We need the holder for a rubber bush at the end of a gear unit's torque arm. The bush has a steel shell 40 mm in diameter, 26 mm long, with a 1 mm wall, and must stay put with no other fastening. A 16 mm pin through it brings up to 1.5 kN, square to the bush's axis, in either direction.

The arm is 8 mm plate in S355. Where it meets the holder it is 50 mm wide, and its end will be cut to suit. The bush's middle must lie in the middle of the plate's thickness, 160 mm from the output shaft. The joint to the arm is permanent. Water splashes on it. 4,000 a year.

A short tube does it: 45 mm outside, 26 mm long like the bush, standing 9 mm proud of the plate on each side. S355 matches the arm, and the two weld without trouble. Bare, it would rust in the splashes, so eye and arm are painted together once the bore is sized, with the bore masked for the press fit.

The outside follows from the arm's 50 mm end: 45 mm leaves 2.5 mm of plate on each side, room for a 2.5 mm fillet weld.

The bore is 39.92 mm, 0.08 tight on the shell. The thin shell gives more than the eye, whose wall is 2.5 mm, so the hoop stress is about 210,000 × 0.002 × 1 / 3.5 = 120 MPa, a third of yield. The pin's force adds only 1.4 MPa of pressure over 40 × 26 mm.

Welding pulls a thin ring out of round. The tube is therefore turned with stock in the bore, which is sized after welding. Edges are broken by 0.6 mm to lead the bush in.

The part in CadQuery (millimetres):

```python
"""Arm eye."""

import cadquery as cq

EYE_D = 45
EYE_L = 26
BUSH_D = 40


def ring_outline(bore, d, length, edge=0.3):
    """A plain ring on z = 0 with its four edges broken."""
    a, b = bore / 2, d / 2
    return [(a + edge, 0), (b - edge, 0), (b, edge), (b, length - edge), (b - edge, length), (a + edge, length), (a, length - edge), (a, edge)]


EYE_BORE = BUSH_D - 0.08
EYE_OUTLINE = ring_outline(EYE_BORE, EYE_D, EYE_L, 0.6)

result = (
    cq.Workplane("XZ")
    .polyline(EYE_OUTLINE)
    .close()
    .revolve(360, (0, 0, 0), (0, 1, 0))
)
```
